Please design the middle leg of a three-leg transformer core. The yokes above and below run past it to both sides, and its flux must be able to go either way.

Each yoke is 100 mm high and 140 deep, with a right-angled V notch for this leg in its inner edge. The notch is 100 wide and 50 deep. The yokes are laid in books of 2.5, and in every second book the notch is 6 deeper, with its sides still at 45°. The inner edges of the two yokes are 340 apart.

A finished coil slides over the leg before the upper yoke goes in; the opening in its former is 102 x 142. The winding has 49 turns at 219 V, 50 Hz, and the iron should stay below 1.6 T. Nothing but the clamped yokes holds the leg. Volume is 300 a year, and we have no budget for dies.

Both ends are points with two 45° faces, one for each side of the yoke. Flux going left or right then meets the same kind of joint. The points are 50 mm high and fill the notches, but for a 6 mm corner at each side in every second book.

The length from tip to tip alternates between 440 and 452 mm from book to book, to match the notches. Every joint then has unbroken steel beside it in the next book, which carries the flux past the small gap.

The section is 100 x 140 mm, 1 mm smaller than the former on each side. With about 96% steel that is 134 cm², and the flux density is 219 / (4.44 × 50 × 49 × 0.0134) = 1.5 T.

The material is grain-oriented electrical steel in 0.3 mm strips, with the grain along the leg. They are sheared from slit coil with straight cuts, which need no die, and stacked in 56 books. The stack is impregnated together with the coils. It weighs about 41 kg.

CAD program (build123d, mm):

```python
"""Centre leg."""

from build123d import *

LEG = 100
STACK = 140
WINDOW_H = 340
BOOK, STEP_LAP = 2.5, 6


def laminated(outline):
    """Books of mitred strips. In every other book the legs are a lap longer and the yokes shorter, so that they interleave."""
    with BuildPart() as stack:
        for k in range(round(STACK / BOOK)):
            with BuildSketch(Plane.XZ.offset(k * BOOK - STACK / 2)):
                Polygon(*dict.fromkeys(outline(k % 2 * STEP_LAP)), align=None)
        extrude(amount=BOOK)
    return stack.part


x, z = LEG / 2, WINDOW_H / 2

result = laminated(lambda lap: [(-x, z + lap), (-x, -z - lap), (0, -z - lap - x), (x, -z - lap), (x, z + lap), (0, z + lap + x)])
```
